Datum: where the crossbar's axis (x) meets the leg's axis (z, up).

- Job: earthed, touchable skin of a 35 kV T-shaped connector. Insulation is injected inside it and bonds to it.
- Live shield inside: 51 mm across out to x ±36; 72 mm across at its lower end, z -186. It enters from below and needs 9 mm of insulation over it.
- Flanges to seal at both ends: 72.5 mm across, from x ±109.6 outward.
- End cap: 75.5 mm bore, grips the last 25 mm of the +x arm.
- Lower shield: meets this one at z -218.5, 97.3 mm across; its 8 mm spigot tapers from 95.6 to 94.1 mm.
- Test cap on +x at z -155: mouth at x 50.5, bore 31.5 mm, inner ridge 0.8 mm high, 2.5 to 7 mm from the mouth. A 9 mm electrode stem passes out there.
- 14 AWG drain wire.
- Width in y: 110 mm.
- 30,000 a year.

The skin must conduct, stretch and bond to rubber, so it is conductive EPDM, injection moulded on cores.

The leg stays open at the bottom, about 92 mm across inside, and its draft narrows it to 89 mm below the arms. The live shield just passes: its own arms, 72 mm long and 51 mm thick, measure up to 88 mm over their corners. The leg's wall at the bottom is 2.5 mm. That leaves nearly 10 mm for insulation in the leg and 9.5 mm in the arms. Apart from the cuffs, the bores of leg and arms have half a degree of draft.

The arms end in 71 mm cuffs, 1.5 mm tight on the flanges; their 76 mm outside fills the end cap. A tapered rebate takes the lower shield's spigot with 0.4 mm of press a side at the seam, so the two make contact.

Inside edges would concentrate the field. The crotch is blended at 6 mm and the port and test openings at 2 mm.

A 9 mm port on top lets the insulation in. The test collar is 32.5 mm across, 1 mm tight in its cap, with a groove for the ridge. Two 6 mm thick tabs have 2.5 mm holes for the drain wire.

CAD program (CadQuery, mm):

```python
"""Outer shield."""

from math import radians, tan
import cadquery as cq

CUFF_STRETCH = 1.5  # the cuffs are this much smaller across than the flanges they seal on
CORE_DRAFT = tan(radians(0.5))
CONE_L = 103
FLANGE_D = 72.5
SPADE_GAP = 13.2
TIP_X = SPADE_GAP / 2
SEAT_X = TIP_X + CONE_L
CUFF_R = (FLANGE_D - CUFF_STRETCH) / 2
BAR_R, BAR_END = 38, 129
LEG_R = 97.3 / 2
CHEEK_Z, CHEEK_TOP, CHEEK_ANGLE = -24, 12, 20  # the leg tapers into the crossbar
SEAM_Z = -218.5
LEG_BLEND = 3
PORT_D, PORT_BORE, PORT_TOP = 19, 9, 40.5  # the insulation is injected here
TAB, TAB_HOLE, TAB_HOLE_AT = 17, 2.5, 5.5  # earth tabs for a 14 AWG drain wire
TAB_T = 6
LABEL_W, LABEL_H, LABEL_CORNER, LABEL_Z, LABEL_RISE = 32, 74, 3, -158, 0.8
SHIELD_T = 2.5
CROTCH_BLEND, RIM_BLEND = 6, 2  # the earthed shield turns no sharp edge to the insulation
SPIGOT_TOP = SEAM_Z + 8
SPIGOT_TIP = 0.9
LINING_R = LEG_R - SHIELD_T
TEST_Z, TEST_FACE, TEST_FOOT_D = -155, 50.5, 42
TEST_CAP_D = 36
COLLAR_D, COLLAR_BORE, COLLAR_L = 32.5, 26, 12
CATCH_FROM, CATCH_TO, CATCH_DEPTH = 2.5, 7, 0.8


def section(*corners):
    """A face in the XZ plane; a corner is (x, z), or (x, z, radius) if it is rounded."""
    points = [corner[:2] for corner in corners]
    sketch = cq.Sketch().polygon([*points, points[0]])
    for x, z, radius in (corner for corner in corners if len(corner) == 3):
        sketch.vertices(cq.selectors.NearestToPointSelector((x, z, 0))).fillet(radius).reset()
    return cq.Workplane("XZ").placeSketch(sketch)


def both_ends(corners):
    """The corners of one half, followed by their mirror images in x."""
    return [*corners, *[(-x, *rest) for x, *rest in reversed(corners)]]


def cheek(radius):
    """The corners that close a leg of this radius inside the crossbar."""
    return (radius, CHEEK_Z), (radius - (CHEEK_TOP - CHEEK_Z) * tan(radians(CHEEK_ANGLE)), CHEEK_TOP), (0, CHEEK_TOP)


def catch(radius):
    """The corners of the groove in the test point's collar, and of the ridge in its cap."""
    floor = radius - CATCH_DEPTH
    return (CATCH_FROM, radius), (CATCH_FROM + 2, floor), (CATCH_TO - 2 * CATCH_DEPTH, floor), (CATCH_TO, radius)


def crossbar_lining():
    """The corners (x, radius) inside one arm of the outer shield, with the draft of its core."""
    start = LEG_R + CROTCH_BLEND
    return [(start, CUFF_R - (SEAT_X - start) * CORE_DRAFT), (SEAT_X, CUFF_R), (BAR_END, CUFF_R), (BAR_END, 0)]


def leg_lining():
    """The corners (radius, z) inside the outer shield's leg: the rebate, then the draft of its core."""
    knee, *top = cheek(LINING_R - (CHEEK_Z - SPIGOT_TOP) * CORE_DRAFT)
    return [(0, SEAM_Z), (LEG_R - SHIELD_T / 2, SEAM_Z), (LINING_R + SPIGOT_TIP, SPIGOT_TOP), (LINING_R, SPIGOT_TOP), (*knee, 10), *top]


def shield_room():
    """The inside of the outer shield."""
    crossbar = section(*both_ends(crossbar_lining())).revolve(360, (0, 0, 0), (1, 0, 0))
    leg = section(*leg_lining()).revolve(360, (0, 0, 0), (0, 1, 0))
    port = cq.Workplane("XY").circle(PORT_BORE / 2).extrude(PORT_TOP)
    test_bore = cq.Workplane("YZ", origin=(0, 0, TEST_Z)).circle(COLLAR_BORE / 2).extrude(TEST_FACE + COLLAR_L)

    # The rims where the two bores open into the room
    port_r, test_r = PORT_BORE / 2, COLLAR_BORE / 2
    port_rim = cq.selectors.BoxSelector((-port_r, -port_r, CHEEK_TOP), (port_r, port_r, CUFF_R))
    test_rim = cq.selectors.BoxSelector((0, -test_r, TEST_Z - test_r), (LEG_R, test_r, TEST_Z + test_r))

    return (
        crossbar.union(leg)
        .edges("%BSPLINE").fillet(CROTCH_BLEND)
        .union(port)
        .edges(port_rim).fillet(RIM_BLEND)
        .union(test_bore)
        .edges(test_rim).fillet(RIM_BLEND)
    )


def shield_form():
    """The outer shield before it is hollowed."""
    crossbar = section(
        (-BAR_END, 0), (-BAR_END, BAR_R, 1), (BAR_END, BAR_R, 1), (BAR_END, 0)
    ).revolve(360, (0, 0, 0), (1, 0, 0))
    leg = section((0, SEAM_Z), (LEG_R, SEAM_Z, 0.5), *cheek(LEG_R)).revolve(360, (0, 0, 0), (0, 1, 0))
    shield = crossbar.union(leg).edges("%BSPLINE").fillet(LEG_BLEND)

    # Fill port
    port = section(
        (0, BAR_R - 2), (PORT_D / 2 + 1, BAR_R - 2), (PORT_D / 2 - 2, PORT_TOP, 1.5), (0, PORT_TOP)
    ).revolve(360, (0, 0, 0), (0, 1, 0))

    # Earth tabs
    tab = (
        cq.Workplane("XZ", origin=(LEG_R, 0, -BAR_R))
        .polyline([(-2, 2), (-2, -TAB - 2), (TAB + 2, 2)]).close()
        .moveTo(TAB_HOLE_AT, -TAB_HOLE_AT).circle(TAB_HOLE / 2)
        .extrude(TAB_T / 2, both=True)
    )

    # Label pad
    label = (
        cq.Workplane("XZ", origin=(0, 0, LABEL_Z))
        .rect(LABEL_W, LABEL_H)
        .extrude(2 * LEG_R)
        .edges("|Y").fillet(LABEL_CORNER)
        .intersect(cq.Workplane("XY").circle(LEG_R + LABEL_RISE).extrude(SEAM_Z))
    )

    # Test point: a flared foot, and a collar with a groove for the cap
    r = COLLAR_D / 2
    collar = (
        section((-8, 0), (-8, TEST_FOOT_D / 2 + 1), (-2, TEST_FOOT_D / 2 - 1), (0, TEST_CAP_D / 2), (0, r),
                *catch(r), (COLLAR_L - 4, r), (COLLAR_L, r - 1.75), (COLLAR_L, 0))
        .revolve(360, (0, 0, 0), (1, 0, 0))
        .translate((TEST_FACE, 0, TEST_Z))
    )

    return shield.union(port).union(tab).union(tab.mirror("YZ")).union(label).union(collar)


result = shield_form().cut(shield_room())
```
